The same worm is to serve a robot's wrist, on one bronze wheel of 30 teeth, and its gripper, between two of 20; 120 are needed a year. The wheels are hobbed for a right-hand single-start worm of module 1.25 and 15 mm pitch diameter. Measured along the worm from the wheels' axes, bearings of 6 x 19 x 6 mm begin at 16 mm on both sides, and beyond the rear one a coupling with a 6 mm D-shaped bore, its flat 2.5 mm from the axis, starts at 24 mm and holds the motor's shaft from 32 mm on. The worm enters through a 19 mm bore; it takes up to 3.1 N m and 2.1 kN of thrust, in grease.

Sliding contact under load against bronze asks for a hard, smooth flank and a tough core. That means 16MnCr5, turned and threaded, then case-hardened, with ground seats and polished flanks.

The wheels fix the thread. It is 20 mm long, which just covers the stretch where the larger wheel's teeth reach into it, and 17.5 mm across, so the worm screws in through its bore past the wheel. Its lead angle of 4.8 degrees helps it to resist being driven back.

Collars of 9.3 mm set the bearings at 16 mm. They are thinner than the thread's 11.9 mm root, so the cutter runs out freely. The 2.1 kN thrust presses on 40 mm² of collar with 52 MPa.

The rear end is 5.96 mm with a flat and stops at 31.5 mm, short of the motor's shaft. Counted as a 5.46 mm round, it sees 97 MPa at 3.1 N m.

The part in build123d (millimetres):

```python
"""Small worm."""

import math
from build123d import *

SMALL_WORM = (1.25, 15, 20, 16)


def sin(a):
    return math.sin(math.radians(a))


def cos(a):
    return math.cos(math.radians(a))


def both(v, about=0):
    return (about - v, about + v)


def unit(way):
    return Vector(*[float(way[0] + "1") * (way[1] == a) for a in "XYZ"])


def spot(axis, level, p):
    return Vector(*{"X": (level, *p), "Y": (p[0], level, p[1]), "Z": (*p, level)}[axis[-1]])


def rect(us, vs, r=0):
    with BuildSketch() as s:
        with Locations((sum(us) / 2, sum(vs) / 2)):
            size = abs(us[1] - us[0]), abs(vs[1] - vs[0])
            RectangleRounded(*size, r) if r else Rectangle(*size)
    return s.sketch


def pad(axis, span, sketch, mode=Mode.ADD):
    plane = {"X": Plane.YZ, "Y": Plane.XZ, "Z": Plane.XY}[axis]
    extrude(Pos(spot(axis, span[0], (0, 0))) * plane.location * sketch, span[1] - span[0], dir=unit("+" + axis), mode=mode)


def pocket(axis, span, sketch):
    pad(axis, span, sketch, Mode.SUBTRACT)


def turned(profile):
    """A solid about Z through (diameter, z) corners; a third number chamfers that corner."""
    corners, flat = [], [Vector(p[0] / 2, 0, p[1]) for p in profile]
    for k, p in enumerate(profile):
        sides = flat[k - 1], flat[(k + 1) % len(flat)]
        corners += [flat[k] + (q - flat[k]).normalized() * p[2] for q in sides] if len(p) > 2 else [flat[k]]
    return Solid.revolve(Face(Wire.make_polygon(corners)), 360, Axis.Z)


def spin(profile, way="+Z", at=(0, 0), mode=Mode.ADD):
    """Revolves the profile about an axis through "at"; its z is the coordinate along that axis."""
    add(Plane(spot(way, 0, at), z_dir=unit(way)).location * turned(profile), mode=mode)


def worm_groove(worm):
    """Width at the root and depth of the groove between the turns of a worm's thread."""
    return math.pi * worm[0] / 2 - 2.5 * worm[0] * sin(20) / cos(20) + 0.05, 2.25 * worm[0]


def worm_thread(worm):
    """Cuts the single right-hand thread; its groove crosses +X at z = 0."""
    module, d = worm[:2]
    lead, (width, depth), root = math.pi * module, worm_groove(worm), d / 2 - 1.25 * module
    flare = width / 2 + (depth + 0.3) * sin(20) / cos(20)
    section = Face(Wire.make_polygon([(root, 0, -width / 2), (root + depth + 0.3, 0, -flare), (root + depth + 0.3, 0, flare), (root, 0, width / 2)]))
    turn = Solid.sweep(section, Wire([Edge.make_helix(lead, lead, root)]), is_frenet=True)
    for k in range(-4, 4):
        add(Pos(0, 0, k * lead) * turn, mode=Mode.SUBTRACT)


def worm_blank(worm):
    """Corners (diameter, z) of a worm before its thread and flat are cut."""
    module, d, length, seat = worm
    journal, collar, width, tip, end = (5.98, 9.3, 6, 5.96, seat + 15.5) if worm is SMALL_WORM else (10.01, 13.5, 8, 7.98, seat + 21.5)
    middle = [(journal, seat), (collar, seat), (collar, length / 2), (d + 2 * module, length / 2)]
    return [(0, -seat - width), (journal - 0.8, -seat - width), (journal, 0.4 - seat - width), *[(p[0], -p[1]) for p in middle], *middle[::-1],
            (journal, seat + width + 0.5), (tip, seat + width + 1), (tip, end - 0.4), (tip - 0.8, end), (0, end)]


with BuildPart() as worm:
    spin(worm_blank(SMALL_WORM))
    worm_thread(SMALL_WORM)
    pocket("Y", both(4), rect((-4, -2.48), (23.5, 32)))

result = worm.part
```
